A pneumatic valve and its terminal board ride on a robot's elbow, about 1 kg shaken at up to 3 g, and this part carries them and everything plugged into them, under a hood 155 x 169 mm inside. From the middle of its underside, x across: M6 posts stand below at x ±32, y 20 and 42; the valve takes M3 at (-9.5, 9) and (9.5, -21), the board M3 at x 25 and 67, y -37 and -67; two M14 air fittings point down at x 59, y 42 and 66, and a lead in an 8 mm grommet at (36, 68). An M20 plug socket and an M16 air fitting face left, 26 mm up, at y -56 and -6; the hood is held at both ends by M3 screws at x 0 and ±62, 9 mm up. Oily hall, 1,000 a year.

Everything hangs on one piece, so the hood can come off without undoing a hose. It is laser cut from S235 and bent three times, then powder coated.

The sheet is 3 mm thick, which gives every M3 screw one diameter of thread without inserts and keeps the left wall stiff when a plug is pulled.

That wall is 46 mm high and only 88 mm long, enough for the two fittings. The ends turn up as 18 mm lips that take the hood's screws. The right side has nothing to carry and stays flat.

At 154 x 168.4 mm the tray leaves 0.5 mm at each side and 0.3 mm at each end for the hood to slide over.

Behind the left wall the floor comes out to x -77 too, from y 15 to 76.7. If it stopped at x -69.5, where it clears the bend, it would lie 8 mm short of the hood, and a slot of about 8 x 72 mm would let oil in to the valve and its board. Of that slot a 3 mm relief beside the wall's bend stays open. The corner notches, about 8 mm square, stay open and let the valve's exhaust out.

The model, in FreeCAD:

```python
"""Box tray."""

import math
import FreeCAD as App
import Part
from FreeCAD import Vector

CLEAR = {2.5: 2.9, 3: 3.4, 4: 4.5, 5: 5.5, 6: 6.6, 8: 9, 10: 11, 12: 13.5, 16: 18}
X, Y, Z = Vector(1, 0, 0), Vector(0, 1, 0), Vector(0, 0, 1)


def grid(w, h, centre=(0, 0)):
    return [(centre[0] + i * w / 2, centre[1] + j * h / 2) for i, j in ((1, 1), (-1, 1), (-1, -1), (1, -1))]


def profile(points, origin, along):
    """A right-angled polygon standing on the line along from origin; a point's third number rounds that corner."""
    corners = [origin + along * p[0] + Z * p[1] for p in points]
    edges, ends = [], []
    for i, p in enumerate(points):
        corner = corners[i]
        if len(p) == 3:
            r = p[2]
            back = (corners[i - 1] - corner).normalize()
            ahead = (corners[(i + 1) % len(corners)] - corner).normalize()
            start, end = corner + back * r, corner + ahead * r
            middle = corner + (back + ahead) * (r * (1 - math.sqrt(0.5)))
            ends.append((start, middle, end))
        else:
            ends.append((corner, None, corner))
    for (start, middle, end), following in zip(ends, ends[1:] + ends[:1]):
        if middle is not None:
            edges.append(Part.Arc(start, middle, end).toShape())
        edges.append(Part.LineSegment(end, following[0]).toShape())
    return Part.Face(Part.Wire(edges))


BOX_POSTS = grid(64, 22, (0, 70))


def holes(d, points):
    return [(x, y, d / 2) for x, y in points]


def shifted(points, x=0, y=0):
    return [(u + x, v + y) for u, v in points]


BOARD_SCREWS = grid(42, 30)
BOX_Y = 39
BOX_W = 158
BOX_L = 172
BOX_T = 1.5
TRAY_T, TRAY_W, TRAY_L, TRAY_LIP, TRAY_WALL = 3, BOX_W - 4, BOX_L - 2 * BOX_T - 0.6, 18, 46
TRAY_LIP_W, TRAY_WALL_Y, TRAY_FLOOR = 138, (-76, 12), (TRAY_W - 5 * TRAY_T, TRAY_L - 5 * TRAY_T)
BOX_SCREWS = [(x, 9) for x in (-62, 0, 62)]
PORT_Z, SIGNAL_Y, AIR_Y, SIGNAL_HOLE, AIR_HOLE, OUTLET_HOLE = 26, -56, -6, 20.4, 16.4, 14.4
OUTLETS, SENSOR_HOLE = [(59, 42), (59, 66)], (36, 68)
VALVE_AT, VALVE_SCREWS, VALVE_BOARD_AT = (0, -6), [(-9.5, 15), (9.5, -15)], (46, -52)
TRAY_WINDOWS = holes(CLEAR[6], shifted(BOX_POSTS, y=-BOX_Y)) + holes(OUTLET_HOLE, OUTLETS) + holes(8, [SENSOR_HOLE])
TRAY_TAPS = shifted(VALVE_SCREWS, *VALVE_AT) + shifted(BOARD_SCREWS, *VALVE_BOARD_AT)


def channel(width, height, t, r, origin, along):
    """The section of a sheet bent to a U."""
    a = width / 2
    return profile([(-a, height), (-a, 0, r + t), (a, 0, r + t), (a, height), (a - t, height), (a - t, t, r), (t - a, t, r), (t - a, height)], origin, along)


def angle(width, height, t, r, origin, along):
    """The section of a sheet bent to an L, its wall at the low end."""
    return profile([(-width, height), (-width, 0, r + t), (0, 0), (0, t), (t - width, t, r), (t - width, height)], origin, along)


wall = angle(TRAY_W / 2, TRAY_WALL, TRAY_T, TRAY_T, Vector(0, TRAY_WALL_Y[0], 0), X).extrude(Y * (TRAY_WALL_Y[1] - TRAY_WALL_Y[0]))
lips = channel(TRAY_L, TRAY_LIP, TRAY_T, TRAY_T, Vector(-TRAY_LIP_W / 2, 0, 0), Y).extrude(X * TRAY_LIP_W)
floor = Part.makeBox((TRAY_W + TRAY_FLOOR[0]) / 2, TRAY_FLOOR[1], TRAY_T, Vector(-TRAY_FLOOR[0] / 2, -TRAY_FLOOR[1] / 2, 0))
# behind the wall the floor comes out to the hood, past a relief beside the bend
floor_behind = Part.makeBox(TRAY_W / 2, TRAY_FLOOR[1] / 2 - TRAY_WALL_Y[1] - TRAY_T, TRAY_T, Vector(-TRAY_W / 2, TRAY_WALL_Y[1] + TRAY_T, 0))
tray = wall.multiFuse([lips, floor, floor_behind]).removeSplitter()

cutters = [Part.makeCylinder(r, TRAY_T, Vector(x, y, 0)) for x, y, r in TRAY_WINDOWS + holes(3, TRAY_TAPS)]
for y, d in ((SIGNAL_Y, SIGNAL_HOLE), (AIR_Y, AIR_HOLE)):
    cutters.append(Part.makeCylinder(d / 2, TRAY_T, Vector(-TRAY_W / 2, y, PORT_Z), X))
for x, z in BOX_SCREWS:
    cutters.append(Part.makeCylinder(1.5, BOX_L, Vector(x, -BOX_L / 2, z), Y))

result = tray.cut(cutters).removeSplitter()
Part.show(result)
```
